- A walking robot falls on its side; this piece carries the hip's bumper and shields the joint behind it.
- Datum: the hip's pitch axis, on the outer face of the thigh fork.
- Supports stand 4 mm off that face: M2 at 7 mm before and behind the axis, and M3 at 30 mm below it.
- Screw heads 1.6 mm high lie on the fork 7 mm above and below the axis, and must stay clear.
- The bumper is held by an M3 screw 7 mm below the axis, and stands out 30 mm.
- Load: the robot's 21 N resting on the bumper, and sharp blows in falls.
- Four a year.

The guard has to pass a push on the bumper into three supports, so a flat plate will do: 2 mm 5052, laser-cut with no folds.

With the bumper 7 mm below the upper pair of supports and 23 mm above the lower one, 23/30 of a straight push goes into the pair. The bumper's screw needs more thread than the sheet has, so a 4.2 mm hole takes a clinched M3 nut. The nut stands 1.5 mm high on the inside, right over a 1.6 mm screw head; the 4 mm gap leaves 0.9 mm between them, and the end of the bumper's screw must stay within that.

The plate is 24 mm wide where it covers the joint and narrows to 14 mm at both ends, with 2 mm corner radii. It is 48.5 mm tall. An 11 × 6 mm slot between bumper and lower screw saves a little weight. What a hard fall does to it is still to be tested.

The part in CadQuery (millimetres):

```python
"""Hip guard. Stands off the thigh fork, over the horn's screws, and carries the hip's bumper (the peg).
The pitch axis is y = z = 0, with z up; x = 0 is the guard's inner face, 4 mm off the fork's outer face."""

import math
import cadquery as cq

SHEET = 1.5
THICK = 2
M2, M3 = 2, 3
CLEAR = {M2: 2.4, M3: 3.4}
CLINCH = dict(hole=4.2, d=6.3, high=1.5, shank=0.9)
LEG_SERVO = dict(  # standard 40 x 20 footprint, ear holes of 4.4 on 48 x 10, 25-tooth spline
    length=40, width=20, axis=10, up=9, down=20, ear=7, ear_t=2.5, hole=4, eyelet=4.4, across=(-5, 5), boss=13, boss_h=1.2, gear=10,
    spline=5.9, teeth=25, screw=M3, face=14.5, floor=1.2, horn=20, horn_t=2.5, hub=9, hub_h=3.5, circle=14, pilot=6.2)
GUARD_FOOT = 30
HIP_PEG_DROP = 7
YOKE_DROP = 39
BLOCK_TOP = -YOKE_DROP - SHEET


def both_sides(corners):
    """The corners of one half of an outline, followed by their mirror images in u."""
    return [*corners, *[(-u, *rest) for u, *rest in reversed(corners)]]


def horn_screws(servo, count=4, turn=0):
    """Where the screws stand on a horn's bolt circle."""
    angles = [math.radians(turn + 360 * k / count) for k in range(count)]
    return [(servo["circle"] / 2 * math.cos(a), servo["circle"] / 2 * math.sin(a)) for a in angles]


GUARD_SCREWS = horn_screws(LEG_SERVO, 2)

guard = (
    cq.Workplane("YZ")
    .polyline(both_sides([(7, 8), (12, 3), (12, -16), (7, BLOCK_TOP)]))
    .close()
    .extrude(THICK)
    .edges("|X")
    .fillet(2)
    .faces(">X")
    .workplane(origin=(0, 0, 0))
    .pushPoints(GUARD_SCREWS)
    .hole(CLEAR[M2])
    .pushPoints([(0, -GUARD_FOOT)])
    .hole(CLEAR[M3])
    .pushPoints([(0, -HIP_PEG_DROP)])
    .hole(CLINCH["hole"])
    .pushPoints([(0, -19.5)])
    .slot2D(11, 6, 90)
    .cutThruAll()
)

result = guard
```
